The fixed foot of a 255 kg robot arm for lathes; 200 a year. Floor is z = 0, the waist axis x = y = 0, and the arm reaches toward −y.

- Pedestal: four M16 on a 300 mm square. A refitted arm must return to its place.
- Waist reducer: seat at z = 303, 216 mm pilot down to z = 272, twelve M8 on 232 mm.
- Cable tube: 58 mm spigot, 90 mm flange at z = 255, four M5 on 76 mm.
- Connector plate: 236 × 88 mm, upright at y = 295, centred at z = 78; six M5 at x = 0, ±108, z = 78 ± 34.5.
- Cable clamp: seat z = 38, y = 190; two M5 at x = −63 and −9.
- Stop pin: M20 × 1.5 stud, 45 mm long, at y = 150, seat z = 356; 20.5 kN sideways and outward.
- Loads: 3400 N m tilting, 2400 N m turning.
- The upper arm hangs past the front edge.
- Crane lifting, earthing, greasing; coolant mist.

The base never moves, so weight costs little and stiffness counts. Grey iron, sand-cast in a core package, gives a box, open below, with 10 mm walls and room inside for the cables.

The foot is 343 mm square and 25 mm thick. Tilting toward a corner loads the worst anchor with 3400 / 0.424 = 8 kN. Niches above the four holes admit a spanner, and two reamed 10 mm holes take locating pins. The box falls toward the back, where the connector plate closes it. The top front edge is bevelled for the hanging arm.

A hood rises behind the reducer to carry the stop pin. Its 60 mm boss leaves 20 mm of iron outside the M20 thread against the outward push.

Four M12 threads in the sides take lifting gear; ribs tie their bosses to the foot. Seats are milled from below, above and both sides.

The part in FreeCAD (millimetres):

```python
"""Base."""

import math
import FreeCAD as App
import Part
from FreeCAD import Vector

X, Y, Z = Vector(1, 0, 0), Vector(0, 1, 0), Vector(0, 0, 1)
STOCK = 3  # machining allowance on castings
LEAD = 0.5  # lead-in chamfer of bores and spigots
PILOT_PLAY = 0.03  # on the waist reducer's pilot, whose bore is gauged to H7
PITCH = {3: 0.5, 4: 0.7, 5: 0.8, 6: 1, 8: 1.25, 10: 1.5, 12: 1.75, 20: 1.5}
CLEAR = {3: 3.4, 4: 4.5, 5: 5.5, 6: 6.6, 8: 9, 10: 11, 16: 18}
DRILL_POINT = 140


def polar(r, angle, centre=(0, 0)):
    return centre[0] + r * math.cos(math.radians(angle)), centre[1] + r * math.sin(math.radians(angle))


def circle(pcd, count, centre=(0, 0), first=0):
    """Places on a bolt circle, at even steps."""
    return [polar(pcd / 2, first + 360 * k / count, centre) for k in range(count)]


def spot(axis, level, place=(0, 0)):
    """The point at level along an axis; place holds the other two of x, y, z."""
    u, v = place
    return Vector(level, u, v) if axis.x else Vector(u, level, v) if axis.y else Vector(u, v, level)


def spots(axis, level, places):
    return [spot(axis, level, place) for place in places]


def oblong(u0, u1, v0, v1, r=0):
    return [(u0, v0, r), (u1, v0, r), (u1, v1, r), (u0, v1, r)]


def corner_ways(corners, k):
    """Corner k, the ways to its neighbours and to its inside, and half its angle."""
    before, at, after = [Vector(c[0], c[1], 0) for c in (corners[k - 1], corners[k], corners[(k + 1) % len(corners)])]
    back, on = (before - at).normalize(), (after - at).normalize()
    return at, back, on, (back + on).normalize(), back.getAngle(on) / 2


def outline(corners, place):
    """A closed wire through corners (u, v) or (u, v, radius); place(u, v) gives the point in space."""
    rounds = []
    for k, (u, v, *r) in enumerate(corners):
        if r and r[0]:
            at, back, on, inward, half = corner_ways(corners, k)
            reach = r[0] / math.tan(half)
            points = [at + back * reach, at + inward * (r[0] / math.sin(half) - r[0]), at + on * reach]
            rounds.append([place(p.x, p.y) for p in points])
        else:
            rounds.append([place(u, v)])
    edges = []
    for k, points in enumerate(rounds):
        if len(points) == 3:
            edges.append(Part.Arc(*points).toShape())
        edges.append(Part.LineSegment(points[-1], rounds[(k + 1) % len(rounds)][0]).toShape())
    return Part.Wire(edges)


def inset(corners, amount):
    """The corners of a convex outline, moved inward."""
    moved = []
    for k, (u, v, *r) in enumerate(corners):
        at, back, on, inward, half = corner_ways(corners, k)
        p = at + inward * (amount / math.sin(half))
        moved.append((p.x, p.y, r[0] - amount if r and r[0] else 0))
    return moved


def belt(level, a, ra, b, rb):
    """A face of two circles and their outer tangents."""
    way = math.degrees(math.atan2(b[1] - a[1], b[0] - a[0]))
    lean = math.degrees(math.acos((ra - rb) / math.dist(a, b)))
    a0, a1, a2 = [spot(Z, level, polar(ra, angle, a)) for angle in (way + lean, way + 180, way - lean)]
    b0, b1, b2 = [spot(Z, level, polar(rb, angle, b)) for angle in (way - lean, way, way + lean)]
    return Part.Face(Part.Wire([
        Part.Arc(a0, a1, a2).toShape(),
        Part.LineSegment(a2, b0).toShape(),
        Part.Arc(b0, b1, b2).toShape(),
        Part.LineSegment(b2, a0).toShape(),
    ]))


def slab(axis, start, end, corners, draft=0):
    """Extrudes an outline along an axis, from start to end."""
    first = outline(corners, lambda u, v: spot(axis, start, (u, v)))
    if draft:
        corners = inset(corners, abs(end - start) * math.tan(math.radians(draft)))
        last = outline(corners, lambda u, v: spot(axis, end, (u, v)))
        return Part.makeLoft([first, last], True, True)
    return Part.Face(first).extrude(axis * (end - start))


def turn(profile, axis=Z, centre=(0, 0)):
    """Revolves a profile of (radius, level) or (radius, level, fillet) about an axis."""
    origin, radial = spot(axis, 0, centre), spot(axis, 0, (1, 0))
    wire = outline(profile, lambda r, level: origin + radial * r + axis * level)
    return Part.Face(wire).revolve(origin, axis, 360)


def rod(d, start, end, axis=Z, centre=(0, 0)):
    return turn([(0, start), (d / 2, start), (d / 2, end), (0, end)], axis, centre)


def joined(shape, *parts):
    for part in parts:
        shape = shape.fuse(part).removeSplitter()
    return shape


def less(shape, *parts):
    for part in parts:
        shape = shape.cut(part)
    return shape.removeSplitter()


def pilot(d):
    """The drill before a reamer."""
    return round(d - 0.2, 1)


def placed(room, point, way):
    """A copy of room at point, whose z looks along way."""
    return room.transformed(App.Placement(point, App.Rotation(Z, way)).toMatrix())


def step(at, way, d, rise, kind="face"):
    """The room that one step takes."""
    r = d / 2
    outer = [(r, rise - LEAD), (r + LEAD, rise)] if kind == "bore" else [(r, rise)]
    return placed(turn([(0, 0), (r, 0), *outer, (0, rise)]), at, way)


def holes(points, way, d, depth, kind="clear"):
    """The room that each of some holes takes."""
    r = d / 2
    top, floor = [(r, 0), (0, 0)], [(0, -depth), (r, -depth)]
    if kind in ("tapped", "reamed"):
        # the drill's full diameter goes three pitches past a blind thread
        core, deep = ((d - PITCH[d]) / 2, depth + 3 * PITCH[d]) if kind == "tapped" else (pilot(d) / 2, depth + 1)
        floor = [(0, -deep - core / math.tan(math.radians(DRILL_POINT / 2))), (core, -deep), (core, -depth), (r, -depth)]
    if kind == "dot":
        top, floor = [(r, 1), (0, 1)], [(0, -depth), (r, r / math.tan(math.radians(59)) - depth)]
    room = turn(floor + top)
    return [placed(room, point, way) for point in points]


def zero_mark(point, way):
    """One of two dots that face each other when a joint stands at zero. They find the motor's turn, and its encoder does the rest."""
    return holes([point], way, 2, 2, "dot")


def port(point, way, length):
    """A grease way, with a thread for a nipple or plug at its mouth."""
    return holes([point], way, 5, length) + holes([point], way, 6, 8)


EARTH_BOSS, EARTH_THREAD = 16, 8


def earth_seat(at, way=X):
    """A bare face and a thread for an earth lug."""
    return [step(at, way, EARTH_BOSS + 6, STOCK + 1), *holes([at], way, 5, EARTH_THREAD, "tapped")]


# hollow cycloidal reducer 250 mm 1176 Nm i 36.75, main bearing for 3920 Nm
J1_REDUCER_PILOT, J1_REDUCER_FLANGE, J1_REDUCER_LENGTH = 216, (7, 37), 68
J1_REDUCER_CASE_PCD, J1_REDUCER_CASE_SCREW = 232, 8
CASE_SCREWS = 12

J1_BUFFER_D, J1_BUFFER_STUD, J1_BUFFER_LENGTH = 32, 20, 45

FOOT, FOOT_HEIGHT, ANCHORS, ANCHOR = 343, 25, 300, 16  # four M16 on a 300 mm square
BASE_WALL, BASE_HALF, BASE_SHOULDER, BASE_TOP, COLLAR = 10, 170, 258, 303, 292
BASE_BACK, BASE_BACK_HALF, BASE_BACK_SILL, BASE_BACK_TOP = 295, 128, 30, 128  # the cable room behind the foot
NICHE, NICHE_TOP = 38, 150  # room for a spanner at each anchor
BASE_BROW, BROW_ANGLE = 142, 64  # the front edge is bevelled to let the upper arm hang down past it
HOOD_HALF, HOOD_FOOT, HOOD_TOP, HOOD_BACK, HOOD_CLEAR = 128, 150, 356, 168, 266
J1_FACE = BASE_TOP + J1_REDUCER_FLANGE[1]
TUBE_SEAT = 255
TUBE_FLANGE = 90
TUBE = 58
TUBE_PCD = 76
BASE_FLOOR = 243
J1_BUFFER_AT, J1_MARK_ANGLE = (0, 150), 101
J1_BUFFER_BOSS = 3 * J1_BUFFER_STUD  # it runs down the hood's back, and backs the stop pin's thread against the dog's outward push
J1_INLET, J1_INLET_BOSS = Vector(-162, 0, 266), 20  # grease enters under the reducer and leaves at the top of the gear room
PANEL_MIDDLE = 78
PANEL_WINDOW = (200, 54)
PANEL_SCREWS = [(u, v) for u in (-108, 0, 108) for v in (-34.5, 34.5)]
HARNESS_IN = (-36, 7.5)
BASE_EARTH = Vector(-148, 60, 14)  # on a boss inside the wall
FOOT_DOWEL, FOOT_DOWELS = (10, 15), [(side * 158, side * 128) for side in (1, -1)]  # H7, for a round and a diamond pin in the bed, so that a refitted arm keeps its taught points
LIFT_PAD, LIFT_THREAD, LIFT_PADS = 36, (12, 24), [(y, 120) for y in (-90, 90)]
LIFT_RIB, LIFT_RIB_FACE = 30, 145  # inside the wall, a rib ties each of their bosses to the foot, and feeds it as the iron freezes
BUNDLE_SCREWS = 54
SILL_CLAMP_AT, SILL_UNDER = (HARNESS_IN[0], 190), BASE_BACK_SILL - 2
SILL_HOLES = holes(spots(Z, SILL_UNDER, circle(BUNDLE_SCREWS, 2, SILL_CLAMP_AT)), -Z, CLEAR[5], BASE_WALL)
BASE_CUTS = {
    "under": [
        slab(Z, 0, -STOCK - 1, oblong(-180, 180, -180, 180, 12)),
        *holes(spots(Z, 0, circle(ANCHORS * math.sqrt(2), 4, first=45)), -Z, CLEAR[ANCHOR], FOOT_HEIGHT),
        *holes(spots(Z, 0, FOOT_DOWELS), -Z, *FOOT_DOWEL, "reamed"),
        *earth_seat(BASE_EARTH, -Z),
        *SILL_HOLES,
    ],
    **{name: [*[step(spot(X, way.x * FOOT / 2, at), way, LIFT_PAD + 6, STOCK + 1) for at in LIFT_PADS],
              *holes(spots(X, way.x * FOOT / 2, LIFT_PADS), way, *LIFT_THREAD, "tapped")]
       for name, way in (("left", X), ("right", -X))},
    "top": [
        step(spot(Z, BASE_TOP), Z, HOOD_CLEAR - 4, STOCK + 1),
        step(spot(Z, J1_FACE - J1_REDUCER_LENGTH - 3), Z, J1_REDUCER_PILOT + PILOT_PLAY, J1_REDUCER_LENGTH + 3 - J1_REDUCER_FLANGE[1], "bore"),
        step(spot(Z, TUBE_SEAT), Z, TUBE_FLANGE + 6, STOCK, "pocket"),
        step(spot(Z, BASE_FLOOR), Z, TUBE, TUBE_SEAT - BASE_FLOOR, "bore"),
        step(spot(Z, HOOD_TOP, J1_BUFFER_AT), Z, J1_BUFFER_D + 8, STOCK + 1),
        *holes(spots(Z, BASE_TOP, circle(J1_REDUCER_CASE_PCD, CASE_SCREWS, first=180 / CASE_SCREWS)), Z, J1_REDUCER_CASE_SCREW, 16, "tapped"),
        *holes(spots(Z, TUBE_SEAT, circle(TUBE_PCD, 4, first=45)), Z, 5, TUBE_SEAT - BASE_FLOOR, "tapped through"),
        *holes([spot(Z, HOOD_TOP, J1_BUFFER_AT)], Z, J1_BUFFER_STUD, J1_BUFFER_LENGTH + 2, "tapped"),
    ],
    "jig": [
        *holes(spots(Y, BASE_BACK, [(u, v + PANEL_MIDDLE) for u, v in PANEL_SCREWS]), Y, 5, BASE_WALL + 6, "tapped through"),
        *zero_mark(spot(Z, HOOD_TOP + STOCK, polar(HOOD_CLEAR / 2 + 8, J1_MARK_ANGLE)), Z),
        *port(J1_INLET, -X, -J1_INLET.x - J1_REDUCER_PILOT / 2 + STOCK + 1),
    ],
}


def base_shell(wall):
    """The base's box, which falls toward the back; with wall, the room inside it."""
    half, back, front = BASE_HALF - wall, BASE_BACK + STOCK + 1 - 1.5 * wall, 16 - wall / 2
    plan = [(half, -half, front), (half, 160, 60), (BASE_BACK_HALF + 1 - wall, back, front), (wall - BASE_BACK_HALF - 1, back, front), (-half, 160, 60), (-half, -half, front)]
    shell = slab(Z, -STOCK, BASE_SHOULDER + 10, plan, draft=1)
    sill = BASE_BACK_SILL + wall - 2
    side = [(-200, -STOCK), (BASE_HALF - wall, -STOCK), (BASE_HALF - wall, sill), (BASE_BACK + 10, sill), (BASE_BACK + 10, BASE_BACK_TOP - 7 - 1.2 * wall), (60 - wall / 2, BASE_SHOULDER - 1.2 * wall, 80), (-200, BASE_SHOULDER - 1.2 * wall)]
    shell = shell.common(slab(X, -200, 200, side)).removeSplitter()
    if not wall:
        crest = [e for e in shell.Edges if e.BoundBox.ZMin > BASE_BACK_TOP - 10 and max(abs(e.CenterOfMass.x), -e.CenterOfMass.y) > 120 and e.BoundBox.ZLength < 100 and e.CenterOfMass.y < BASE_BACK - 20]
        shell = shell.makeFillet(8, crest)
    brow = (wall / 2 - BASE_BROW, BASE_SHOULDER - 1.2 * wall)
    cuts = [slab(X, -200, 200, [polar(10, BROW_ANGLE, brow), (-200, brow[1] + 10), polar(-70, BROW_ANGLE, brow)])]
    for u in (-1, 1):
        for v in (-1, 1):
            at = ANCHORS / 2 - NICHE + 14 - wall
            corners = [(u * at, v * at, 20 + wall), (u * 200, v * at), (u * 200, v * (at + NICHE + 16 + 2 * wall)), (u * at, v * (at + NICHE + 16 + 2 * wall), 20 + wall)]
            cuts.append(slab(Z, -STOCK, NICHE_TOP + wall, corners))
    return less(shell, *cuts)


def base_room():
    bore = J1_REDUCER_PILOT / 2 - STOCK
    room = joined(
        base_shell(BASE_WALL),
        rod(COLLAR - 2 * BASE_WALL - 4, 120, BASE_FLOOR),
        slab(Y, BASE_BACK - 30, BASE_BACK + 10, oblong(-PANEL_WINDOW[0] / 2, PANEL_WINDOW[0] / 2, PANEL_MIDDLE - PANEL_WINDOW[1] / 2, PANEL_MIDDLE + PANEL_WINDOW[1] / 2, 10)),
        turn([(0, BASE_FLOOR - 1), (TUBE / 2 - STOCK, BASE_FLOOR - 1), (TUBE / 2 - STOCK, TUBE_SEAT + STOCK), (bore, TUBE_SEAT + STOCK, 6), (bore, BASE_TOP + 10), (0, BASE_TOP + 10)]),
    )
    bosses = [belt(BASE_EARTH.z - STOCK, (BASE_EARTH.x, BASE_EARTH.y), EARTH_BOSS / 2, (BASE_WALL / 2 - BASE_HALF, BASE_EARTH.y), EARTH_BOSS / 2 + 2).extrude(Z * 22)]
    for side in (-1, 1):
        for at in LIFT_PADS:
            bosses.append(turn([(0, side * BASE_HALF), (LIFT_PAD / 2, side * BASE_HALF), (LIFT_PAD / 2 - 3, side * (FOOT / 2 - LIFT_THREAD[1] - 12), 4), (0, side * (FOOT / 2 - LIFT_THREAD[1] - 12))], X, at))
            bosses.append(slab(X, side * BASE_HALF, side * LIFT_RIB_FACE, oblong(at[0] - LIFT_RIB / 2, at[0] + LIFT_RIB / 2, -2 * STOCK, at[1]), draft=3))
    return less(room, *bosses)


def base_solid():
    base = less(base_shell(0), slab(Y, BASE_BACK, BASE_BACK + 10, oblong(-140, 140, 18, 140)))  # seat of the connector plate, cast flat against a core
    foot = slab(Z, -STOCK, FOOT_HEIGHT, oblong(-FOOT / 2, FOOT / 2, -FOOT / 2, FOOT / 2, 20), draft=2)
    hood = slab(Y, 50, HOOD_BACK, [(HOOD_HALF + 6, HOOD_FOOT), (HOOD_HALF - 2, 290, 70), (45, HOOD_TOP + STOCK, 40), (-45, HOOD_TOP + STOCK, 40), (2 - HOOD_HALF, 290, 70), (-HOOD_HALF - 6, HOOD_FOOT)])
    hood = hood.common(rod(2 * HOOD_BACK + 8, 140, HOOD_TOP + 10))
    hood = joined(hood, rod(J1_BUFFER_BOSS, HOOD_FOOT, HOOD_TOP + STOCK, Z, J1_BUFFER_AT))
    hood = less(hood, turn([(0, 140), (HOOD_CLEAR / 2, 140), (HOOD_CLEAR / 2, BASE_TOP), (HOOD_CLEAR / 2 + 2, HOOD_TOP + 10), (0, HOOD_TOP + 10)]))
    base = joined(
        base,
        foot,
        hood,
        turn([(0, 170), (COLLAR / 2 + 14, 170), (COLLAR / 2 + 13, BASE_SHOULDER + 1), (COLLAR / 2 + 1, BASE_SHOULDER + 9, 10), (COLLAR / 2, BASE_TOP - 11, 6), (HOOD_CLEAR / 2 - 4, BASE_TOP + STOCK), (0, BASE_TOP + STOCK)]),
        slab(X, -100, -BASE_HALF + 4, oblong(-104, -34, BASE_SHOULDER - 6, 294, 5), draft=2),  # a pad and its lip
        slab(X, -100, -BASE_HALF + 2, oblong(-109, -29, 286, 295, 3)),
        rod(J1_INLET_BOSS, -COLLAR / 2 + 6, J1_INLET.x, X, (J1_INLET.y, J1_INLET.z)),
    )
    for side in (-1, 1):
        for at in LIFT_PADS:
            base = joined(base, rod(LIFT_PAD, side * (BASE_HALF - BASE_WALL), side * (FOOT / 2 + STOCK), X, at))
    return base


def hollowed(solid, room, *cuts):
    """A casting or moulding: its outer shape, less its hollows, less what is machined."""
    return less(less(solid, room), *cuts)


def all_of(sides):
    return [cut for side in sides.values() for cut in side]


result = hollowed(base_solid(), base_room(), *all_of(BASE_CUTS))
Part.show(result)
```
